Four long rods hold a PTFE pump together between a front plate and a rear flange. Disc springs at both ends of each rod follow the PTFE as it creeps and grows. One design must suit all four places: 1,200 a year.

Measured from the front plate's outer face:
- Front plate: 16 mm thick, 10 mm hole. At the two lower places the first 3 mm is a steel foot with a 9 mm hole.
- Rear flange: from 167 to 186 mm, 10 mm hole. Its spring stack sits at 186 mm.
- The rods should keep plate and flange in line.
- On each seat, going outward: a washer of 1.6 mm, springs with an 8.2 mm bore (13.6 mm high when free, 12.6 mm when tight), and an M8 nut 6.8 mm high.
- A cap screws on each rod end. Its M8 thread runs from 22 to 30.2 mm above the seat, where it is closed.
- Tension: 2.75 kN as fitted, rising to about 4.2 kN if the PTFE grows until the springs are flat.
- Acid fumes outside.

The springs supply the give in this joint, so the rod itself can be plain and stiff. It is turned from stainless 304, 244 mm long and the same at both ends, so it cannot be fitted the wrong way round.

The middle is 9.525 mm thick and fills the 10 mm holes to within 0.24 mm a side. A rod of 8 mm throughout would leave 1 mm a side.

Each end is 8 mm thick for 32 mm. At the front this thinner part begins just behind the foot, so it passes the 9 mm hole and the same rod serves above and below.

Only the last 18 mm is threaded. That leaves thread under the nut for tightening, while most of the spring stack sits on smooth metal.

The rod stands 29 mm out of each seat. This is 8 mm past the nut and gives the cap 7 mm of thread.

The thread is the weakest section: 2,750 N / 36.6 mm² = 75 MPa as fitted, and 4,200 N / 36.6 mm² = 115 MPa with the springs flat. Stainless 304 yields at about 200 MPa.

CAD program (OpenSCAD, mm):

```openscad
// Tie rod. z = 0 is its front end, 29 mm in front of the front plate's outer face; z runs toward the rear flange.

$fn = 96;

FLANGE_X = 167;
FLANGE_T = 20;
SPOT_L = 1;
ROD_D = 9.525;
ROD_M = 8;
ROD_OUT = 29;
ROD_END_L = 32;
ROD_SEAT_X = FLANGE_X + FLANGE_T - SPOT_L;
ROD_L = ROD_SEAT_X + 2 * ROD_OUT;
ROD_END = [[ROD_M - 2, 0], [ROD_M, 1], [ROD_M, ROD_END_L], [ROD_D, ROD_END_L + 1]];

// Revolves what lies between an outline of [diameter, z] points and the axis.
module turned(outside) {
    rotate_extrude()
        polygon(concat(
            [[0, outside[0][1]]],
            [for (p = outside) [p[0] / 2, p[1]]],
            [[0, outside[len(outside) - 1][1]]]
        ));
}

turned(concat(
    ROD_END,
    [for (i = [len(ROD_END) - 1 : -1 : 0]) [ROD_END[i][0], ROD_L - ROD_END[i][1]]]
));
```
